This is the left front arm of a folding quadcopter. x runs from the rotor shaft to the hinge, z up from the motor's axis, y by the right-hand rule.

- Hinge at x 87: a post tapering from 5.9 to 5.65 mm, with z −6 to 4.3 free for the root. It folds 110°.
- A spring nose of 0.6 mm radius presses 6 mm from the hinge, at +29.5° from x when open and −80.5° folded.
- Stops meet the flanks 9.8 mm from the hinge.
- Rotor carrier: tower 6.8 mm across, up to z 11.3; screws 1.4 x 5 at (3.5, ±6.1), seat at z 4.4.
- Motor: 10 mm across, x 11.2 to 31.2, with a 0.7 mm O-ring at x 26.5. It runs warm.
- A separate cover closes the underside at z −5.5, rising to −5.0 at the root. Its screws are 1.4 x 5 at (41, 0) and (66, 1.35), and 1.2 x 8 at (−3.4, ±9.4).
- Four leads run to the hinge and out below it. A cable tie round them bears on a notched rib of the arm at x 54, so that a pull at the hinge doesn't reach the motor.

Load: 5 N upward at the rotor. Yearly need: 100,000.

At the hinge 5 N becomes 435 N mm, and the leads must pass there too. The arm is an ABS trough, open below, with 1 mm walls. Everything inside goes in from one side, and a two-plate mould makes it.

The beam is 14.2 mm wide over the motor and narrows to the root. The root is a ring of 6.5 mm radius round a hub of 8 mm diameter. Six ribs tie hub to ring but stop 1.9 mm short of the underside, where the leads lie. A web runs from the hub into the beam and tapers out.

A push at the rotor reaches the stops 87 / 9.8 = 8.9 times larger. A 1.2 mm cross rib backs the flanks there, arched for the leads.

Two V notches take the spring nose. The open one is cut 1.2° past the stop, so the spring keeps the arm pressed against it.

A saddle carries the motor's tail, and a seat squeezes its O-ring against the cover so that the can doesn't turn. Eight slots above and just behind the motor and six vents in the pod let heat out.

The part in build123d (millimetres):

```python
"""Front arm left."""

import functools
import math
from build123d import *

FRONT_REACH, REAR_REACH = 87, 85.5  # hinge to rotor shaft
FRONT_SWEEP, REAR_SWEEP = 29.5, 32.5  # ahead of and behind abeam
FRONT_FOLD, REAR_FOLD = 110, 117  # until the arms lie along the body
DRAFT, RIB_DRAFT, PIN_DRAFT = 1.0, 0.75, 0.6
PLAY, RIB, LEAD_IN = 0.1, 1.0, 0.3
CAMERA_SCREW = (1.2, 8)
SMALL_SCREW = (1.4, 5)
PILOT = 0.8  # of the screw's diameter
SMALL_BOSS = 3.2
WALL = 1.2
ARM_WALL = 1.0
ARM_BOTTOM = -6.5
ARM_TOP = 6.7
POD_R, POD_RIM, POD_TOP, POD_BOTTOM, POD_HOLE = 11.7, 7, 11.5, -7.5, 7
POD_VENTS, POD_VENT = 6, [(5.9, 0.6), (8.5, 1.3)]  # radius and half width at both ends
SLOT_X, SLOT_Y, SLOT = (17, 22.7, 28.4, 34.1), 2.8, (3.2, 1.3)
FRONT_ARM = [(2, -10.6, 10.6, ARM_TOP, 1), (8, -9.4, 9.4, ARM_TOP, 1), (13, -7.9, 7.9, ARM_TOP, 1), (20, -7.1, 7.1, ARM_TOP, 1), (32, -7.1, 7.1, ARM_TOP, 1.1),
             (44, -7.1, 7.1, 6.2, 1.2), (53, -7, 6.1, 5.6, 1.2), (62, -6.8, 4.5, 4.9, 1.2), (70, -6.5, 3.7, 4.4, 1.2), (78, -6.1, 4, 4.1, 1.2), (85, -5.4, 5.2, 4.1, 1.2)]
REAR_ARM = [(7, -7, 7, ARM_TOP, 1), (36, -7, 7, ARM_TOP, 1.2), (76, -5.8, 5.8, 5.8, 2), (83.5, -5.3, 5.3, 5.8, 2)]
ARM_RISE = (36, 76)  # the underside climbs to the root
FRONT_RING, REAR_RING = (-6, 4.3), (-1.5, 6)  # bottom and top of the root
ARM_SCREWS = (41, 66)
POD_SCREW = (10, 110)
POD_BOSS = 2.9
POD_BOSS_Z = -1
TIE_X = 54
TIE_Z = 1
TIE_BORE = 2
RING_R, RING_HUB, JOURNAL = 6.5, 4.0, 5.7
RING_RIBS, LEAD_ROOM = (32, 83, 135), 1.9  # degrees each way: ribs tie the hub to the ring, and the leads are laid in under them
ROOT_WEB = (69, 77)  # a web runs from the hub into the beam and tapers out
RING_END = 8.5  # the cover ends this far from the hinge
STOP_AT = 9.8
STOP_ARCH = (4.8, 3.5)  # a cross rib backs the flanks there, and the leads pass under its arch
NOTCH_DEPTH = 0.45
NOSE_R = 0.6
NOTCH_BIAS = 1.2  # degrees past open, so that the spring holds the arm against its stop
MOTOR_D = 10
MOTOR_L = 20
MOTOR_X = 11.2
MOTOR_RING, MOTOR_RING_X = (10, 0.7), 26.5  # squeezed a quarter between the arm and its cover, it keeps the can from turning
RING_SEAT = MOTOR_D + 1.5 * MOTOR_RING[1]
SADDLE_X = MOTOR_RING_X - 1
CARRIER_Z = (3.1, 4.4)
CARRIER_SCREW = (3.5, 6.1)
SIDES = (1, -1)


def tan(angle):
    return math.tan(math.radians(angle))


def polar(r, angle):
    return r * math.cos(math.radians(angle)), r * math.sin(math.radians(angle))


def post(x, y, root, tip, d, draft=RIB_DRAFT):
    """A boss or core pin along z, d across at its tip and wider toward its root."""
    length = abs(tip - root)
    base = Plane((x, y, root), x_dir=(1, 0, 0), z_dir=(0, 0, tip - root))
    return Solid.make_cone(d / 2 + length * tan(draft), d / 2, length, base) if draft else Solid.make_cylinder(d / 2, length, base)


def pin(start, end, d, draft=0):
    """The same between any two points."""
    way = Vector(end) - Vector(start)
    base = Plane(start, z_dir=way)
    return Solid.make_cone(d / 2 + way.length * tan(draft), d / 2, way.length, base) if draft else Solid.make_cylinder(d / 2, way.length, base)


def countersink(x, y, z, d, way):
    """The lead-in of a bore whose mouth is at z and looks up (way 1) or down."""
    return post(x, y, z + way * PLAY, z - way * (LEAD_IN + PLAY), d - 2 * PLAY, 45)


def outline(points, z=0.0, grow=0.0):
    """A closed wire through corners (x, y) or (x, y, radius), moved outward by grow."""
    corners = [Vector(p[0], p[1], z) for p in points]
    turn = math.copysign(1, sum(a.cross(b).Z for a, b in zip(corners, corners[1:] + corners[:1])))
    ends = []
    for k, corner in enumerate(corners):
        a, b = (corner - corners[k - 1]).normalized(), (corners[(k + 1) % len(corners)] - corner).normalized()
        corner += Vector(a.Y + b.Y, -a.X - b.X) * (turn * grow / (1 + a.dot(b)))
        if len(points[k]) > 2 and points[k][2]:
            r, half = max(points[k][2] + grow * math.copysign(1, a.cross(b).Z * turn), 0.2), math.acos(a.dot(b)) / 2
            ends.append((corner - a * r * math.tan(half), corner + (b - a).normalized() * r * (1 / math.cos(half) - 1), corner + b * r * math.tan(half)))
        else:
            ends.append((corner,))
    edges = []
    for k, end in enumerate(ends):
        edges.append(Edge.make_line(ends[k - 1][-1], end[0]))
        if len(end) > 1:
            edges.append(Edge.make_three_point_arc(*end))
    return Wire(edges)


def prism(points, root, tip, draft=RIB_DRAFT, grow=0.0):
    """A rib, pad or pocket along z, with that outline at its tip."""
    if not draft:
        return Solid.extrude(Face(outline(points, root, grow)), (0, 0, tip - root))
    return Solid.make_loft([outline(points, root, grow + abs(tip - root) * tan(draft)), outline(points, tip, grow)], ruled=True)


def oblong(x, y, length, width, r=0):
    return [(x + i * length / 2, y + j * width / 2, r) for i, j in ((1, -1), (1, 1), (-1, 1), (-1, -1))]


def slab(x, y, length, width, root, tip, draft=RIB_DRAFT, r=0):
    return prism(oblong(x, y, length, width, r), root, tip, draft)


def both_sides(half):
    return half + [(-p[0], *p[1:]) for p in half[::-1] if p[0]]


def beside(profile, half=60):
    """A side profile (x, z) run across an arm."""
    return Solid.extrude(Face(Plane.XZ.offset(-half) * outline(profile)), (0, -2 * half, 0))


def turned(profile):
    """A profile (r, z) or (r, z, corner radius) revolved about z."""
    return Solid.revolve(Face(Plane.XZ * outline(profile)), 360, Axis.Z)


def row_at(rows, at):
    """The row at any station, on curves that pass through the given rows and never overshoot them."""
    rates = [[(v - u) / (b[0] - a[0]) for u, v in zip(a, b)] for a, b in zip(rows, rows[1:])]
    slopes = [rates[0], *([2 * p * q / (p + q) if p * q > 0 else 0 for p, q in zip(a, b)] for a, b in zip(rates, rates[1:])), rates[-1]]
    k = min(max(sum(r[0] <= at for r in rows) - 1, 0), len(rows) - 2)
    h = rows[k + 1][0] - rows[k][0]
    t = (at - rows[k][0]) / h
    return [(1 + 2 * t) * (1 - t) ** 2 * a + t * (1 - t) ** 2 * h * p + t * t * (3 - 2 * t) * b + t * t * (t - 1) * h * q
            for a, b, p, q in zip(rows[k], rows[k + 1], slopes[k], slopes[k + 1])]


def stations(rows, count, past=0.0):
    first, last = rows[0][0] - past, rows[-1][0] + past
    return [first + (last - first) * k / (count - 1) for k in range(count)]


def arm_data(front):
    return (FRONT_ARM, FRONT_REACH, FRONT_RING) if front else (REAR_ARM, REAR_REACH, REAR_RING)


def underside(front, x):
    climb = min(max((x - ARM_RISE[0]) / (ARM_RISE[1] - ARM_RISE[0]), 0), 1)
    return ARM_BOTTOM + climb * (arm_data(front)[2][0] - ARM_BOTTOM)


def arm_loft(front, section, past=0.0):
    rows = arm_data(front)[0]
    rows = [row_at(rows, x) for x in stations(rows, 22, past)] if front else [(rows[0][0] - past, *rows[0][1:]), *rows[1:]]
    return Solid.make_loft([Plane.YZ.offset(r[0]) * outline(section(*r)) for r in rows], ruled=not front)


@functools.cache
def arm_body(front, inset=0.0):
    """Beam, pod and ring, from well below the seam upward."""
    _, reach, ring = arm_data(front)
    low = POD_BOTTOM - 2 - inset

    def section(x, y0, y1, top, edge):
        top, edge, seam = top - inset, edge - 0.6 * inset, underside(front, x) + ARM_WALL
        lean = lambda z: inset + (z - seam) * tan(DRAFT)
        return [(y0 + lean(low), low), (y1 - lean(low), low), (y1 - lean(top - edge), top - edge), (y1 - lean(top - edge) - edge, top),
                (y0 + lean(top - edge) + edge, top), (y0 + lean(top - edge), top - edge)]

    r = POD_R - inset
    pod = turned([(0, low - 1), (r + (POD_RIM - low + 1) * tan(DRAFT), low - 1), (r, POD_RIM - 0.5 * inset, 0.6), (7.8, POD_TOP - 1.6 - 1.1 * inset, 14),
                  (POD_HOLE / 2 + 0.2, POD_TOP - 1.05 * inset), (0, POD_TOP - 1.05 * inset)])
    eye = post(reach, 0, low - 1, ring[1] - inset, 2 * (RING_R - inset) - 0.15)
    return arm_loft(front, section, inset / 4).fuse(pod, eye)


def under_arm_seam(front):
    _, reach, ring = arm_data(front)
    end = reach - RING_END
    line = [(x, underside(front, x) + ARM_WALL) for x in (-50, *ARM_RISE, end)]
    return beside([*line, (end + 0.3, ring[0]), (130, ring[0]), (130, -70), (-50, -70)])


def notch(angle, ring):
    """A 90 degree V with a flat bottom, about the hinge."""
    apex = RING_R - NOTCH_DEPTH - NOSE_R * (math.sqrt(2) - 1) + 0.06
    corners = [(apex + depth, s * depth) for depth, s in ((0.15, -1), (1.2, -1), (1.2, 1), (0.15, 1))]
    return Rot(0, 0, angle) * prism(corners, ring[1] + 0.5, ring[0] - 0.5, PIN_DRAFT)


def arm_screws(front):
    """x, y and the seat of each cover screw's head."""
    return [(x, sum(row_at(arm_data(front)[0], x)[1:3]) / 2, underside(front, x) + 1.5) for x in ARM_SCREWS]


def pod_screws():
    return [(*polar(POD_SCREW[0], s * POD_SCREW[1]), POD_BOTTOM + 1) for s in SIDES]


def tie_place(front):
    return TIE_X, sum(row_at(arm_data(front)[0], TIE_X)[1:3]) / 2, TIE_Z


def arm(front):
    _, reach, ring = arm_data(front)
    sweep_, fold = (FRONT_SWEEP, FRONT_FOLD) if front else (REAR_SWEEP, REAR_FOLD)
    notches = [s * a for s in (SIDES[:1] if front else SIDES) for a in (-sweep_ - NOTCH_BIAS, fold - sweep_)]
    with BuildPart() as inside:
        add([post(CARRIER_SCREW[0], s * CARRIER_SCREW[1], POD_TOP, CARRIER_Z[1], SMALL_BOSS) for s in SIDES])
        add([post(x, y, POD_RIM, z + ARM_WALL, SMALL_BOSS) for x, y, z in arm_screws(front)])
        add(post(reach, 0, POD_RIM, ring[0], 2 * RING_HUB - 0.1))
        add([Pos(reach, 0) * Rot(0, 0, s * a) * slab(RING_R - 0.5, 0, 5, RIB, POD_RIM, ring[0] + LEAD_ROOM) for a in RING_RIBS for s in SIDES])
        taper = [(ROOT_WEB[0] - 1, ring[1] - 3), (ROOT_WEB[1], ring[0] + ARM_WALL + PLAY), (reach - RING_END + 0.3, ring[0] + ARM_WALL + PLAY), (reach - RING_END + 1.3, ring[0] + 0.2)]
        web = slab((ROOT_WEB[0] + reach) / 2, 0, reach - ROOT_WEB[0], WALL, POD_RIM, ring[0], PIN_DRAFT)
        add(web & beside([*taper, (reach, taper[-1][1]), (reach, POD_TOP), (taper[0][0], POD_TOP)]))
        add(slab(reach - STOP_AT, 0, WALL, 16, POD_RIM, ring[0] + ARM_WALL + PLAY) - slab(reach - STOP_AT, 0, 4, STOP_ARCH[0], ring[0], ring[0] + STOP_ARCH[1]))
        add(slab(SADDLE_X, 0, RIB, 16, POD_RIM, 2) - pin((0, 0, 0), (40, 0, 0), MOTOR_D + 0.05))  # saddle for the motor's tail
        add(slab(MOTOR_X + MOTOR_L + 0.7, 0, RIB, 2.4, POD_RIM, 2.6))
        add(slab(MOTOR_RING_X, 0, 1.4, 16, POD_RIM, -1.2) - [pin((0, 0, 0), (40, 0, 0), RING_SEAT), slab(MOTOR_RING_X, 0, 4, RING_SEAT - 0.01, -2, 0)])
        add([slab(MOTOR_RING_X + k, s * (MOTOR_D / 2 + 1.6), RIB - 0.1, 3, POD_RIM, -1.4) for s in SIDES for k in SIDES])  # shoulders keep the ring in its place
        add([post(x, y, POD_TOP, POD_BOSS_Z, POD_BOSS) for x, y, _ in pod_screws()])
        x, y, z = tie_place(front)
        add(slab(x + 0.65, y, RIB, 16, POD_RIM, z - 1.5) - slab(x, y, 4, TIE_BORE + 0.2, z - 3, z + 1.2))
        add(arm_body(front, ARM_WALL / 2), mode=Mode.INTERSECT)
    with BuildPart() as part:
        add(arm_body(front))
        add([arm_body(front, ARM_WALL), under_arm_seam(front)], mode=Mode.SUBTRACT)
        add(inside.part)
        holes = [post(0, 0, POD_RIM, POD_TOP + 1, POD_HOLE, 0), post(reach, 0, ring[0] - 1, ring[1] + 1, JOURNAL + PLAY), countersink(reach, 0, ring[0], JOURNAL + PLAY, -1)]
        vent = both_sides([(w, r, 0.3) for r, w in POD_VENT])
        holes += [Rot(0, 0, 360 * k / POD_VENTS) * prism(vent, POD_RIM, POD_TOP + 1, 0) for k in range(POD_VENTS)]
        holes += [slab(x, s * SLOT_Y, *SLOT, ARM_TOP - 1.4, POD_RIM + 0.5, 0, 0.6) for x in SLOT_X for s in SIDES]
        holes += [post(CARRIER_SCREW[0], s * CARRIER_SCREW[1], 0, CARRIER_Z[0] + SMALL_SCREW[1] + 0.6, PILOT * SMALL_SCREW[0] - 0.05, PIN_DRAFT) for s in SIDES]
        holes += [post(x, y, z, z + SMALL_SCREW[1] + 0.6, PILOT * SMALL_SCREW[0] - 0.05, PIN_DRAFT) for x, y, z in arm_screws(front)]
        holes += [post(x, y, POD_BOSS_Z - 1, z + CAMERA_SCREW[1] + 0.6, PILOT * CAMERA_SCREW[0] - 0.05, PIN_DRAFT) for x, y, z in pod_screws()]
        holes += [Pos(reach, 0) * notch(angle, ring) for angle in notches]
        add(holes, mode=Mode.SUBTRACT)
    return part.part


@functools.cache
def make_front_arm_right():
    return arm(True)


with BuildPart() as part:
    add(make_front_arm_right())
    mirror(about=Plane.XZ, mode=Mode.REPLACE)

result = part.part
```
